The top of a centrifuge rotor's centre post needs a piece that does two jobs: it keeps the shaft nut captive and it locks the lid.

Heights are from the post's top face, which is 24 mm across. The post has an M20 x 1 internal thread, 8 mm deep. The nut has a 10 mm barrel that stands up through this piece, and an 18.5 mm collar whose upper face rests at -12.9 mm. The collar must be free to rise by 6 mm and must then be stopped before 8 mm.

The lid's spigot enters a 16 mm bore and turns on two opposite hardened dowels, 1.5 x 6 mm, axes at +1.75 mm, tips 11.4 mm apart. The lid pulls up with about 135 N on each. The dowels must not work out at 14,000 rpm.

It is fitted after the nut and must come out for service. Washing and steam at 121 C reach it. Quantity: 3,000 a year.

Both jobs fit one turned ring. Its 16 mm bore takes the lid's spigot and is too small for the nut's collar. The threaded part reaches 6 mm into the post, which leaves the collar 6.9 mm of lift.

The flange matches the post at 24 mm and is 3.5 mm thick, so about 1 mm of metal stays above and below each dowel. The dowels press into 1.48 mm reamed holes over 3.7 mm of length. Spinning throws them outwards, so the outer mouths are staked down to 1.1 mm. That needs a ductile metal, and washing needs a stainless one: 304 is both.

A 2 mm relief under the flange lets it seat fully. Two 2 mm holes take a pin spanner for fitting and service. They sit square to the dowels, because in line they would cut into the dowel holes.

The lid drags on the ring as it is twisted shut and open, and one of the two ways unscrews it. So the M20 x 1 thread is set in medium threadlocker rated for 180 C, which stands the steam and still yields to hand tools.

The part in build123d (millimetres):

```python
"""Retainer. The mouths of the cross holes are staked over the ends of the pins."""

from build123d import *

POST_D = 24
EDGE = 0.3
CAP_T = 3.5
CAP_BORE = 16
SPANNER_D, SPANNER_R, SPANNER_DEPTH = 2, 10, 2
PIN_HOLE = 1.48
PIN_L = 6
PIN_TIP_R = 5.7
STAKED_D = 1.1
CAP_THREAD = 20
CAP_PITCH = 1
CAP_L = 6
RELIEF_D = 18.6
RELIEF_W = 2


def corners(sketch, *points):
    """The corners of a sketch that lie nearest to the points."""
    return [sketch.vertices().sort_by_distance(p)[0] for p in points]


def retainer_section():
    """From the face under the flange."""
    with BuildSketch() as section:
        Polygon((CAP_BORE / 2, -CAP_L), (CAP_THREAD / 2, -CAP_L), (CAP_THREAD / 2, -RELIEF_W), (RELIEF_D / 2, -RELIEF_W),
                (RELIEF_D / 2, 0), (POST_D / 2, 0), (POST_D / 2, CAP_T), (CAP_BORE / 2, CAP_T), align=None)
        chamfer(corners(section, (CAP_THREAD / 2, -CAP_L)), 0.7 * CAP_PITCH)
        chamfer(corners(section, (POST_D / 2, CAP_T), (POST_D / 2, 0), (CAP_BORE / 2, CAP_T)), EDGE / 2)
    return section.sketch


mouth = STAKED_D

section = retainer_section()
with BuildPart() as retainer:
    with BuildSketch(Plane.XZ):
        add(section)
    revolve(axis=Axis.Z)
    with Locations((0, 0, CAP_T)), PolarLocations(SPANNER_R, 2, 90):
        Hole(SPANNER_D / 2, SPANNER_DEPTH)
    with Locations(Plane.YZ.shift_origin((0, 0, CAP_T / 2))):
        Cylinder(PIN_HOLE / 2, 2 * (PIN_TIP_R + PIN_L), mode=Mode.SUBTRACT)
        Hole(mouth / 2)

result = retainer.part
```
